At each end of a toy's battery case, something must touch the cell and also accept a lead from either side. Please make that one piece; 60,000 a year.

Take the cells' axis and the middle of the case as datum. The contact stands across the axis, backed by a central post whose face is at 53.0 mm; the post is about 6.2 mm wide and bored for the plugs' pins. Cells, fuse and spring need 105.7 mm between the two contacts. The fuse, a 7 mm disc, or the 5 mm spring is soldered on, centred on the axis.

The plugs have 2 mm pins. They enter from both sides on a line 3.6 mm below the axis and 54 mm from the middle, through walls whose inner faces are about 15 mm apart, and their tips stop 1 mm from the centre. Each should slide at about 6 N. The joint with the lid is level with the axis, and the lid must not catch the contact. Current is 0.6 A, briefly 1.3.

A separate plate and sockets would need soldering together, so I stamp plate and sockets from one 0.15 mm strip. Phosphor bronze conducts and stays springy; nickel plating keeps it clean.

At each end of the plate's lower edge, a finger 3.5 mm long is curled through 300 degrees to a 1.92 mm bore. A 2 mm pin opens it by 0.08, which strains the strip by about 0.3%, so it springs back. The plate is cut back by 0.4 mm between the fingers.

It is 14.6 mm wide. Barbs standing out 0.28 mm a side bite slightly into the case walls and take the push and pull of the plugs. The plate reaches 3.6 mm past the cells' axis, enough to back fuse or spring. Its corners are cut away from 1 mm below the joint upward, so the lid passes it freely.

CAD program (CadQuery, mm):

```python
"""Cell contact. The cell's plate and its two sockets are one stamping. Its barbs bite into the case's walls, which also take the plug's push and pull.
The origin lies on the sockets' axis, midway between them: z runs along that axis, x points up, with the cells' axis at x = 3.6, and y points away from the middle of the case."""

import math
import cadquery as cq

LEAD_IN = 0.4
SOCKET_STRIP = 0.15
SOCKET_GRIP = 0.08
SOCKET_FINGER = 3.5
SOCKET_CURL = 300
SOCKET_TOE = 0.25
CASE_SOCKET_Z = 3.6
CONTACT_WIDTH = 14.6
CONTACT_LEAF = 7.2
CONTACT_BARB = 0.28
PLUG_PIN = 2
SOCKET_BORE = PLUG_PIN - SOCKET_GRIP
SOCKET = SOCKET_BORE + 2 * SOCKET_STRIP


def polar(radius, angle):
    return radius * math.cos(math.radians(angle)), radius * math.sin(math.radians(angle))


def leaf_outline(length, width, corner, *edge):
    """On the XZ plane; it is cut back between the fingers, its far corners are cut off, and edge gives further points along each side."""
    half = [(LEAD_IN, width / 2 - SOCKET_FINGER), (0, width / 2 - SOCKET_FINGER), (0, width / 2), *edge, (length - corner, width / 2), (length, width / 2 - corner)]
    return cq.Workplane("XZ", origin=(0, -SOCKET_BORE / 2, 0)).polyline(half + [(x, -z) for x, z in half[::-1]]).close()


def contact_leaf():
    """It narrows before it stands out of the body, so that the lid cannot catch it."""
    side, barb = CONTACT_WIDTH / 2, CASE_SOCKET_Z - 1.4
    return leaf_outline(CONTACT_LEAF, CONTACT_WIDTH, CONTACT_LEAF - barb - LEAD_IN, (barb - 1.6, side), (barb - 0.6, side + CONTACT_BARB), (barb, side + CONTACT_BARB), (barb, side))


def socket(z):
    """The strip curls clockwise from the leaf and ends in a straight toe."""
    middle, end = -90 - SOCKET_CURL / 2, -90 - SOCKET_CURL
    toe_x, toe_y = polar(SOCKET_TOE, end - 90)
    return (
        cq.Workplane("XY", origin=(0, 0, z))
        .moveTo(0, -SOCKET_BORE / 2)
        .threePointArc(polar(SOCKET_BORE / 2, middle), polar(SOCKET_BORE / 2, end))
        .line(toe_x, toe_y)
        .line(*polar(SOCKET_STRIP, end))
        .lineTo(*polar(SOCKET / 2, end))
        .threePointArc(polar(SOCKET / 2, middle), (0, -SOCKET / 2))
        .close()
        .extrude(SOCKET_FINGER)
    )


width = CONTACT_WIDTH

part = contact_leaf().extrude(SOCKET_STRIP)
for z in (width / 2 - SOCKET_FINGER, -width / 2):
    part = part.union(socket(z))

result = part
```
